- One of two flanks of a curved grapple arm, a box in section. Sizes are from the arm's pivot, (outward, up) in mm, with the arm closed.
- Pivot: a welded sleeve of 120 mm passes through; the pair shares up to 740 kN there.
- Cylinder pin: 60 mm, at (313, 67), pushing with up to 275 kN on the arm's two flanks.
- The inner plate lies against the flank's inner edge: from (52, -104), heading 25° below outward, 116 straight, 98° at 470 radius, 25 straight, 33° at 795 radius, 80 straight, curving inward. A cast point joins at the end.
- Opened by 58°, the arm must stop on a deck edge 10 outward, 134 to 159 up.
- Bending of the box: 59 kN m at 575 below the pivot.
- Nothing may reach beyond 760 outward.
- Rocks scrape along it. 400 a year.

Scraping rock and high bending call for wear steel: 20 mm plate of 450 HB, laser-cut. All the arm's curvature is in the outline, so the plate stays flat and needs no forming.

At 575 mm below the pivot the plate is 214 mm deep. Two such plates alone carry 59 kN m at 193 MPa, before the rest of the box helps. The belly reaches 643 mm outward.

Round the sleeve the edge runs at 100 mm radius, which leaves 40 mm of steel. The sleeve's hole has a 7 mm weld groove in both faces, so the weld grips from both sides and can be ground flush. Round the cylinder pin, a 62 mm radius leaves 32 mm.

Behind the shoulder a straight hump is cut so that it lies flat on the deck edge at 58°. It is 52 mm long for a 25 mm edge, so the contact cannot slip off. The pin hole is bored after welding, in line with its partner. Wear steel this thick is welded with preheat.

CAD program (build123d, mm):

```python
"""Side plate."""

import math
from build123d import *

PIVOT_R = 415
LEVER, LEVER_ANGLE = 320, 12  # from the tine's pivot to the cylinder's foot pin
OPENING = 58
FOOT_PIN_D = 60
LEAD_IN = 1
WELD_FIT = 0.4  # play on the diameter of a turned piece that is welded into a cut hole
SIDE_T = 20
INNER_T = 20
HEEL, HEEL_HEADING = (44, -122), -25
INNER_STEPS = [116, (450, 98), 25, (775, 33), 80]
SHOULDER_R, BACK_HEADING = 62, -61
OUTER_STEPS = [408, (620, 92), 25, (1150, 15)]
END_DEPTH = 70
ROOT_R = 100  # leaves 40 of plate round the sleeve
NOTCH = (186, 57)
HUMP_FROM, HUMP_TO = 120, 172  # the face that meets the deck when the tine is open
SLEEVE_D = 120
SIDE_GROOVE = 7
DECK_R = 425


def ray(length, angle):
    return Vector(length * math.cos(math.radians(angle)), length * math.sin(math.radians(angle)))


def walk(at, heading, steps):
    """The place and heading at the start of a course and after each of its steps."""
    stations = [(Vector(at), heading)]
    for step in steps:
        at, heading = stations[-1]
        if isinstance(step, tuple):
            radius, angle = step
            stations.append((at + ray(radius, heading - 90) + ray(radius, heading - angle + 90), heading - angle))
        else:
            stations.append((at + ray(step, heading), heading))
    return stations


def step_length(step):
    return step[0] * math.radians(step[1]) if isinstance(step, tuple) else step


def first_part(steps, length):
    """The steps that make up the first stretch of a course."""
    part = []
    for step in steps:
        if length <= step_length(step):
            return part + [(step[0], math.degrees(length / step[0])) if isinstance(step, tuple) else length]
        part.append(step)
        length -= step_length(step)
    return part


def draw_course(at, heading, steps, offset=0.0):
    """Draws a course, set off to its outer side, and gives its two ends."""
    points = [p + ray(offset, h + 90) for p, h in walk(at, heading, steps)]
    for a, b, step in zip(points, points[1:], steps):
        RadiusArc(a, b, step[0] + offset) if isinstance(step, tuple) else Line(a, b)
    return points[0], points[-1]


def tangent(centre, radius, point, side):
    """Where a line from a point touches a circle; side 1 lies anticlockwise of the point."""
    reach = Vector(point) - Vector(centre)
    return Vector(centre) + ray(radius, math.degrees(math.atan2(reach.Y, reach.X) + side * math.acos(radius / reach.length)))


def on_inner_face(length):
    return walk(HEEL, HEEL_HEADING, first_part(INNER_STEPS, length))[-1]


FOOT = ray(LEVER, LEVER_ANGLE)
SHOULDER = FOOT + ray(SHOULDER_R, BACK_HEADING + 90)
INNER_L = sum(map(step_length, INNER_STEPS))
TINE_END, END_HEADING = on_inner_face(INNER_L)
HUMP = [Vector(DECK_R - PIVOT_R, rise).rotate(Axis.Z, -OPENING) for rise in (HUMP_FROM, HUMP_TO)]


def section(points):
    """The half section (radius, z) of a round piece, ready to revolve about Z."""
    with BuildSketch(Plane.XZ) as half:
        with BuildLine():
            Polyline(points, close=True)
        make_face()
    return half.sketch


def cut_pin_hole(at, diameter, thickness, below=LEAD_IN, above=LEAD_IN):
    """Through a plate, with a lead-in or a weld groove in its faces."""
    r = diameter / 2
    outline = section([(0, 0), *[(r + below, 0)] * bool(below), (r, below), (r, thickness - above), (r + above, thickness), (0, thickness)])
    add(Pos(at) * Solid.revolve(outline.face(), 360, Axis.Z), mode=Mode.SUBTRACT)


def draw_root():
    """From the notch behind the shoulder over the hump and round the pivot to the heel."""
    heel = Vector(HEEL) + ray(INNER_T, HEEL_HEADING + 90)
    top, bottom = tangent((0, 0), ROOT_R, HUMP[0], 1), tangent((0, 0), ROOT_R, heel, -1)
    Polyline(NOTCH, HUMP[1], HUMP[0], top)
    ThreePointArc(top, (-ROOT_R, 0), bottom)
    Line(bottom, heel)


with BuildPart() as plate:
    with BuildSketch():
        with BuildLine():
            draw_root()
            _, inner_end = draw_course(HEEL, HEEL_HEADING, INNER_STEPS, INNER_T)
            _, outer_end = draw_course(SHOULDER, BACK_HEADING, OUTER_STEPS)
            Polyline(outer_end, TINE_END + ray(END_DEPTH, END_HEADING + 90), inner_end)
            crest = tangent(FOOT, SHOULDER_R, NOTCH, -1)
            Line(NOTCH, crest)
            RadiusArc(crest, SHOULDER, SHOULDER_R)
        make_face()
    extrude(amount=SIDE_T)
    cut_pin_hole((0, 0), SLEEVE_D + WELD_FIT, SIDE_T, SIDE_GROOVE, SIDE_GROOVE)
    cut_pin_hole(FOOT, FOOT_PIN_D, SIDE_T)

result = plate.part
```
